A controller has sixteen screw terminals at its rear, and its circuit boards plug into them from the front. This part joins wire to board; 800,000 a year. Datum in mm: the middle of the outer wall face, depth counted inwards.

- Wire side: an M3 screw with an 8 x 8 washer clamps the wire against the part. The screw's nut, 7.5 x 5.5 x 3, lies flush in the wall, and its tip reaches a depth of 6.3. Fins leave 8.7 between them.
- Wall: 3 thick, with a window 5.3 wide and 8.5 high.
- Behind it: a cell 8.4 wide and 4.8 high to each side of the middle, reaching to a depth of 24.
- Board: 1.6 thick, lying across the window's height, edge at depth 10, up to 0.3 off the middle.
- 3 A at up to 50 °C; a wire's pull of 40 N.
- It goes in from outside.

A single strip avoids a joint between terminal and spring. Phosphor bronze, 0.5 mm thick and tinned, conducts and springs well, and a progressive die suits 800,000 a year.

The strip is bent into a fork, 8.3 mm high, that straddles nut and screw. Two ears widen the wire's seat to the washer's 8 mm. The leaves run straight past the screw's tip, then lean in by 40° and touch the board 16 mm deep. They are bent 2.7° further than they sit, so the board opens each by 0.74 mm and is pressed with about 2 N from both sides. Flared ends catch a board up to 1.3 mm off.

Inner radii at the seat and knees are 1.2 mm, over twice the thickness, so the bends don't crack.

A lance in each leg springs out 0.6 mm behind the wall. At 20 N each, they see about 216 MPa.

CAD program (OpenSCAD, mm):

```openscad
/* Contact. A fork that grips both faces of the board. It is drawn as it sits on the board; free, each leg is bent 2.7° further at the seat.
The origin is the middle of the face that lies on the nut, flush with the wall's outer face; z points outwards, so depths are negative. */

$fn = 96;
eps = 0.01;

SEAT_T = 3;  // thickness of the wall
M3_HOLE = 3.2;
WASHER_W = 8;

// contact
STRIP_T = 0.5;
STRIP_R = 1.2;
LEAF_W = 5;
FORK_H = 8.3;
EAR_H = 4.6;

// the shut fork takes a board that is 1.3 off its middle
KNEE_L = 11.4;
LEAF_ANGLE = 40;
APEX_R = 3;
FLARE_L = 5;

LANCE_W = 1.5;
LANCE_L = 6.8;
LANCE_ANGLE = 5;
LANCE_SLIT = 0.4;
LANCE_GAP = 0.15;

PCB_T = 1.6;
SLOPE_L = ((FORK_H - PCB_T) / 2 - STRIP_T + (APEX_R + STRIP_T / 2) * (1 / cos(LEAF_ANGLE) - 1)) / sin(LEAF_ANGLE);
LANCE_ROOT = SEAT_T + LANCE_GAP + LANCE_L * cos(LANCE_ANGLE);

mid = STRIP_T / 2;
leg = (FORK_H - STRIP_T) / 2;
apex = [leg - SLOPE_L * sin(LEAF_ANGLE), -KNEE_L - SLOPE_L * cos(LEAF_ANGLE)];
leaf = [
    [0, mid],
    [leg, mid],
    [leg, -KNEE_L],
    apex,
    apex + FLARE_L * [sin(LEAF_ANGLE), -cos(LEAF_ANGLE)]
];
radii = [STRIP_R + mid, STRIP_R + mid, APEX_R + mid];
lance = [
    [leg, -LANCE_ROOT - LANCE_SLIT - eps],
    [leg, -LANCE_ROOT],
    [leg + LANCE_L * sin(LANCE_ANGLE), -SEAT_T - LANCE_GAP]
];

function normal(angle) = [-sin(angle), cos(angle)];
function reversed(points) = [for (i = [len(points) - 1:-1:0]) points[i]];

// A bent strip and its mirror image. The line is the middle of its thickness, in y and z.
module strip(line, radii, width) {
    last = len(line) - 1;
    angles = [for (i = [0:last - 1]) let (v = line[i + 1] - line[i]) atan2(v[1], v[0])];

    // One side of the strip, from end to end, with the arcs between
    function side(d) = [
        line[0] + d * normal(angles[0]),
        for (i = [0:len(radii) - 1])
            let (
                before = angles[i],
                after = angles[i + 1],
                r = radii[i] * sign(after - before),  // positive for a bend to the left
                t = r * tan((after - before) / 2),
                centre = line[i + 1] - t * [cos(before), sin(before)] + r * normal(before),
                steps = ceil(abs(after - before) * $fn / 360)
            )
            for (k = [0:steps])
                centre - (r - d) * normal(before + (after - before) * k / steps),
        line[last] + d * normal(angles[last - 1])
    ];

    rotate([90, 0, 90])
        linear_extrude(width, center = true)
            for (m = [0, 1])
                mirror([m, 0])
                    polygon(concat(side(mid), reversed(side(-mid))));
}

// Its ears widen the wire's seat; two lances spring out behind the rear wall and take the wire's pull
module ears() {
    translate([-WASHER_W / 2, -EAR_H / 2, 0])
        cube([WASHER_W, EAR_H, STRIP_T]);
}

module slits() {
    translate([0, 0, LANCE_L / 2 - LANCE_ROOT])
        rotate([90, 0, 0])
            linear_extrude(2 * FORK_H, center = true)
                offset(r = STRIP_T / 2)
                    offset(delta = -STRIP_T / 2)
                        square([LANCE_W + 2 * LANCE_SLIT, LANCE_L + 2 * LANCE_SLIT], center = true);
}

module contact() {
    difference() {
        union() {
            strip(leaf, radii, LEAF_W);
            ears();
        }
        translate([0, 0, -eps])
            cylinder(d = M3_HOLE, h = STRIP_T + 2 * eps);
        slits();
    }
    strip(lance, [STRIP_R + mid], LANCE_W);
}

contact();
```
